This part closes the rear of a telescope tube and carries the main mirror's adjusting screws. The tube is thin steel, 179 mm across; measured from its rear end, three M4 nuts are welded inside it 7 mm forward, at 35°, 155° and 275° from the top. On a 66 mm radius, three M5 pull screws pass through at 60°, 180° and 300°, and three M4 lock screws are threaded through at 0°, 120° and 240°. Springs 10 mm across surround the M5 screws and push back with up to 36 N each on a face 1 mm behind the tube's end. The pull screws lean slightly as the mirror tilts. The screw heads end 20.5 mm behind the tube, which must be able to stand upright without resting on them. Air must reach the mirror, and dew will settle on the outside. We need 3,000 a year.

At 3,000 a year, a round part with a wall, bosses and ribs suits die casting in A380, powder coated with the seat masked. The seat is turned to 179.4 mm, 13 mm deep, with a 0.8 mm lead so that the thin tube enters without catching.

A 3.5 mm wall across the back takes the springs. Its 70 mm opening lets air through. Six ribs, 3 mm thick, stiffen the wall between that opening and the skirt. The M5 screws get 6 mm holes so that they can lean. At the lock screws, 3.5 mm bosses double the wall to 7 mm of thread.

The skirt runs on to 22 mm behind the tube's end, 1.5 mm past the screw heads, so the tube stands on its rim. The radial holes are 4.8 mm, because welded nuts cannot shift to meet their screws. The outside tapers by 1° for the die.

CAD program (FreeCAD, mm):

```python
"""Rear cell. z = 0 is its front rim, 13 mm forward of the tube's rear end; z points to the rear, and x to the top."""

from math import radians, tan
import FreeCAD as App
import Part
from FreeCAD import Vector

DRAFT = 2
RIM_R = 94
SEAT_R = 89.7
MOUTH_R = 87.8
CELL_L, CELL_SEAT, CELL_HOLE, WEB_Z, WEB_T, SKIRT_T, VENT_D = 35, 13, 4.8, 14, 3.5, 3, 70
RIM_ANGLES = (35, 155, 275)
CELL_SCREW = 6
SEAT_LEAD = 0.8  # chamfer that leads the tube into the seat
BOSS_D = 10
ADJUST_R = 66
LOCK_BOSS = 3.5

ORIGIN, Z_AXIS = Vector(0, 0, 0), Vector(0, 0, 1)


def slope(angle):
    return tan(radians(angle))


def turned(points):
    """Solid of revolution about z from (radius, z) points."""
    outline = [Vector(r, 0, z) for r, z in points]
    return Part.Face(Part.makePolygon(outline + outline[:1])).revolve(ORIGIN, Z_AXIS, 360)


def around(shape, angles):
    return [shape.rotated(ORIGIN, Z_AXIS, angle) for angle in angles]


def shell_seat(depth):
    return turned([(0, 0), (SEAT_R + SEAT_LEAD, 0), (SEAT_R, SEAT_LEAD), (SEAT_R, depth), (0, depth)])


def tapered_rib(length, mid_r, z):
    """Round-ended rib along y, centred at y = mid_r, with drafted sides."""
    foot = SKIRT_T / 2
    top = foot - LOCK_BOSS * slope(2 * DRAFT)
    half = length / 2 - foot
    section = Part.makePolygon([
        Vector(-foot, mid_r - half, z), Vector(foot, mid_r - half, z),
        Vector(top, mid_r - half, z + LOCK_BOSS), Vector(-top, mid_r - half, z + LOCK_BOSS),
        Vector(-foot, mid_r - half, z),
    ])
    middle = Part.Face(section).extrude(Vector(0, 2 * half, 0))
    outer_end = Part.makeCone(foot, top, LOCK_BOSS, Vector(0, mid_r + half, z), Z_AXIS, 180)
    inner_end = outer_end.rotated(Vector(0, mid_r, 0), Z_AXIS, 180)
    return middle.fuse([outer_end, inner_end]).removeSplitter()


def rear_cell_casting():
    back, end_r = WEB_Z + WEB_T, RIM_R - CELL_L * slope(1)
    body = turned([
        (SEAT_R - 0.3, 0), (RIM_R, 0), (end_r, CELL_L), (end_r - SKIRT_T, CELL_L),
        (end_r - SKIRT_T - 0.6, back), (VENT_D / 2 + 0.2, back),
        (VENT_D / 2, WEB_Z), (MOUTH_R - 2.5, WEB_Z),
        (MOUTH_R - 1, CELL_SEAT - 0.4), (SEAT_R - 0.8, CELL_SEAT - 0.4),
    ])
    skirt_edges = [
        e for e in body.Edges
        if isinstance(e.Curve, Part.Circle)
        and e.Curve.Center.z > back - 0.01
        and e.Curve.Radius > VENT_D
    ]
    body = body.makeFillet(1.2, skirt_edges)

    # bosses and ribs
    boss = Part.makeCone(
        BOSS_D / 2, BOSS_D / 2 - LOCK_BOSS * slope(2 * DRAFT), LOCK_BOSS, Vector(ADJUST_R, 0, back)
    )
    rib = tapered_rib(end_r - VENT_D / 2 - 3 * SKIRT_T, (VENT_D / 2 + end_r - SKIRT_T) / 2, back)
    body = body.fuse(around(boss, (0, 120, 240)) + around(rib, range(0, 360, 60)))
    foot_edges = [
        e for e in body.Edges
        if e.Length < VENT_D and all(abs(v.Point.z - back) < 0.01 for v in e.Vertexes)
    ]
    return body.makeFillet(0.8, foot_edges)


cell = rear_cell_casting().cut(shell_seat(CELL_SEAT))

rim_hole = Part.makeCylinder(CELL_HOLE / 2, 6, Vector(RIM_R - 6, 0, CELL_SCREW), Vector(1, 0, 0))
cell = cell.cut(around(rim_hole, RIM_ANGLES))

adjuster_hole = Part.makeCylinder(6 / 2, CELL_L, Vector(ADJUST_R, 0, 0))
lock_hole = Part.makeCylinder(4 / 2, CELL_L, Vector(ADJUST_R, 0, 0))

result = cell.cut(around(adjuster_hole, (60, 180, 300)) + around(lock_hole, (0, 120, 240)))
Part.show(result)
```
